- One of four posts that carry a deck of small air slides above a base plate.
- Datum: the base's top, at the post's centre.
- Deck: its underside lies at 63. Posts stand 198 apart along x, the slides' direction, and 125 along y.
- At each post two M5 screws, 10 either side of the centre along y, pass down from the deck into threads in the base.
- Room at the tightest post: an amplifier begins 11 away in x, a hose opening 23 away in y.
- Load: the deck and its slides, under 100 N in all, and 157 N along x when a slide pushes.
- All four must be equally high, or the deck twists.
- Indoors. 40 a year.

The screws already run from deck to base, so the post only has to be a column that they clamp. I make it a plain aluminium block, 12 x 36 x 63, with two 5.5 holes right through. It needs no threads. The posts are squared lying flat on the mill, and a set is brought to one height together.

The amplifier limits the thickness: 12 leaves 5 mm beside it. The 36 width leaves 5 mm to the hose opening and 5 mm of metal outside each hole.

The slides push across the thin side, so I check that. Each post takes 157/4 = 39 N. Clamped at both ends, it bends with 39 x 63/2 = 1,230 N mm. Through the holes 25 mm of width is left, and the stress is 2 MPa.

The model, in CadQuery:

```python
"""Deck post."""

import cadquery as cq


def both(half, middle=0):
    return middle - half, middle + half


CLEARANCE = {3: 3.4, 4: 4.5, 5: 5.5, 6: 6.6, 8: 9, 10: 11}
PLUG_BASE = ((-277, -30), (-510, -345), (0, 13))
DECK = ((-277, 22), (-545, -340), (76, 91))
POST = (both(6), both(18), (PLUG_BASE[2][1], DECK[2][0]))
DECK_SCREWS = [(0, y) for y in both(10)]

post = (
    cq.Workplane("XY")
    .box(*[high - low for low, high in POST], centered=(True, True, False))
    .faces(">Z")
    .workplane()
    .pushPoints(DECK_SCREWS)
    .hole(CLEARANCE[5])
)

result = post
```
